Two of these arms raise the camera carrier of a sewer crawler as the long members of a scissor. Along the arm from its foot, the pivots lie at 0, 117.15 and 234.3 mm. The foot turns on a fixed 8 mm bush. At the middle, an 8 mm pin is clamped to the arm and carries the shorter arm, whose mid-plane lies 9.3 mm outside this arm's. The parts beside the foot and the top hold both ends sideways. The top takes a pressed-in bronze bush of 10 mm outside diameter. Between its neighbours the folded arm has a gap 6.2 mm wide. The worst load comes when the folded crawler hangs from its carrier: 1.05 kN of pull between the middle and top pivots, and up to 100 N across the foot. It works wet, in grit, and 200 are wanted each year.

A flat arm suits the 6.2 mm gap, so I laser-cut it from 4.76 mm stainless 304 sheet, ream the holes and tumble the edges.

The 100 N at the foot bends it most at the middle pivot: 100 × 117 = 11.7 N m. I make it 20 mm deep there and taper it to 13 mm at both ends. With the 8 mm hole taken out, the section modulus is about 297 mm³ and the stress 39 MPa; the pull adds 1050 N / (12 × 4.76 mm) = 18 MPa. The shorter arm brings that pull in 9.3 mm to the side, so it also bends the arm flatwise: 1050 × 9.3 = 9.8 N m, half of it on each side of the pivot. Across the hole the section modulus that way is 12 × 4.76² / 6 = 45.3 mm³, so 4.9 N m makes 108 MPa, and the middle sees 165 MPa in all.

The top end has a larger hole for the bush, so it gets a round eye of 15 mm. That leaves 2.5 mm on each side of the hole, and 1050 N / (5 × 4.76 mm) = 44 MPa. The eye is far below the yield of 304, about 205 MPa; the middle stays below it by a fifth. The arm is the same on both faces, so one cut part serves left and right.

CAD program (CadQuery, mm):

```python
"""Long arm."""

import math
import cadquery as cq

SHEET_THICK = 4.76
ARM_RUN = 90
ARM_RISE = 75
ARM_HALF = math.hypot(ARM_RUN, ARM_RISE)
ARM_END_R = 6.5
ARM_MID_R = 10
PIN_D = 8
ARM_TOP_R = 7.5
JOURNAL_D = 10

ARM_HOLES = (PIN_D, PIN_D, JOURNAL_D)  # from the foot up

# The straight sides touch the end and middle circles at this slope
s = (ARM_MID_R - ARM_END_R) / ARM_HALF
c = math.sqrt(1 - s**2)

arm = (
    cq.Workplane("XY")
    .moveTo(-ARM_END_R * s, -ARM_END_R * c)
    .lineTo(ARM_HALF - ARM_MID_R * s, -ARM_MID_R * c)
    .threePointArc((ARM_HALF, -ARM_MID_R), (ARM_HALF + ARM_MID_R * s, -ARM_MID_R * c))
    .lineTo(2 * ARM_HALF + ARM_END_R * s, -ARM_END_R * c)
    .threePointArc((2 * ARM_HALF + ARM_END_R, 0), (2 * ARM_HALF + ARM_END_R * s, ARM_END_R * c))
    .lineTo(ARM_HALF + ARM_MID_R * s, ARM_MID_R * c)
    .threePointArc((ARM_HALF, ARM_MID_R), (ARM_HALF - ARM_MID_R * s, ARM_MID_R * c))
    .lineTo(-ARM_END_R * s, ARM_END_R * c)
    .threePointArc((-ARM_END_R, 0), (-ARM_END_R * s, -ARM_END_R * c))
    .close()
    .extrude(SHEET_THICK)
)

# the eye for the bush
arm = arm.union(cq.Workplane("XY").center(2 * ARM_HALF, 0).circle(ARM_TOP_R).extrude(SHEET_THICK))

for k, d in enumerate(ARM_HOLES):
    arm = arm.faces(">Z").workplane(origin=(k * ARM_HALF, 0, SHEET_THICK)).hole(d)

result = arm
```
